- Guides cables where they leave the hollow shaft of a robot joint and bend over into a groove in the next link.
- It sits in a 26 mm bore, 6 mm deep, in an aluminium flange. At the bottom of that bore the flange keeps a 1 mm lip with a 13.4 mm hole, and behind it follows an aluminium cable tube with a 13 mm bore.
- Up to four cables of 2.4 to 3.6 mm run through. They twist and rub there with every movement of the joint, for years.
- Their plugs pass the 13 mm tube during assembly, and must pass here too.
- It must not turn or fall out, and nothing may stand out of the bore.
- Twelve in each machine, 240 a year.

Cables would chafe on a metal edge, so the mouth gets a plastic lining. Acetal slides well against cable jackets and turns cleanly. At 240 a year it is turned from bar, which needs no mould.

Inside, a cone opens from 13.2 mm to 24 mm over 5 mm of length, about 47° to the axis. The cables bend over its two blunt edges instead of over one square corner. The cables rub just there, and sharp edges would wear into their jackets, so each edge has a radius of 1.5 mm. That takes 0.7 mm of the 1 mm of straight bore behind the cone, and 0.6 mm of the 1 mm rim. The last 0.3 mm of the bore stays straight, slightly wider than the tube, so that a plug doesn't catch on the bush on the way out. On the way in it meets the tube's end, which stands 0.1 mm further in all round. On a square metal edge there the cables would still chafe, so the tube's designer is asked for a radius of 0.5 mm on the inner edge of that end, which also leads the plug in.

Outside, the bush is knurled to 26.08 mm and pressed into the 26 mm bore. That holds it without screws or glue. Its length of 6 mm fills the bore flush, and a 0.5 mm chamfer at the inner end starts it straight.

The part in build123d (millimetres):

```python
"""Cable bush."""

import functools
from build123d import *

PILOT_H = 2
TUBE_BORE = 13
BUSH_D = 26
BUSH_Z = 4
BUSH_EDGE = 1.5  # the radius of the two edges that the cables rub on


def cut_corners(points):
    """A third number at a corner chamfers it."""
    out = []
    for before, (x, y, *size), after in zip([points[-1], *points], points, [*points[1:], points[0]]):
        here = Vector(x, y)
        out += [tuple(here + (Vector(*p[:2]) - here).normalized() * size[0])[:2] for p in (before, after)] if size else [(x, y)]
    return out


def outline(points, plane=Plane.XY):
    """A sketch through corners; a third number rounds the corner."""
    with BuildSketch(plane) as sketch:
        with BuildLine():
            Polyline(*[p[:2] for p in points], close=True)
        make_face()
        for x, y, *radius in points:
            if radius:
                fillet(sketch.vertices().sort_by_distance((x, y, 0))[0], radius[0])
    return sketch.sketch


def half_section(points):
    """The section of a turned piece, as (diameter, z) or (diameter, z, chamfer)."""
    return outline(cut_corners([(d / 2, *rest) for d, *rest in points]), Plane.XZ)


@functools.cache
def make_cable_bush():
    """A knurled trumpet in the flange's mouth, over which the cables bend. z = 0 lies 2 mm inside the bore's mouth, and z runs inward."""
    with BuildPart() as bush:
        revolve(half_section([(BUSH_D - 2, -PILOT_H), (BUSH_D + 0.08, -PILOT_H), (BUSH_D + 0.08, BUSH_Z, 0.5), (TUBE_BORE + 0.2, BUSH_Z), (TUBE_BORE + 0.2, BUSH_Z - 1)]), Axis.Z)
        cone = bush.faces().filter_by(GeomType.CONE).sort_by(SortBy.AREA)[-1]  # the smaller one is the chamfer
        fillet(cone.edges().filter_by(GeomType.CIRCLE), BUSH_EDGE)
    return bush.part


result = make_cable_bush()
```
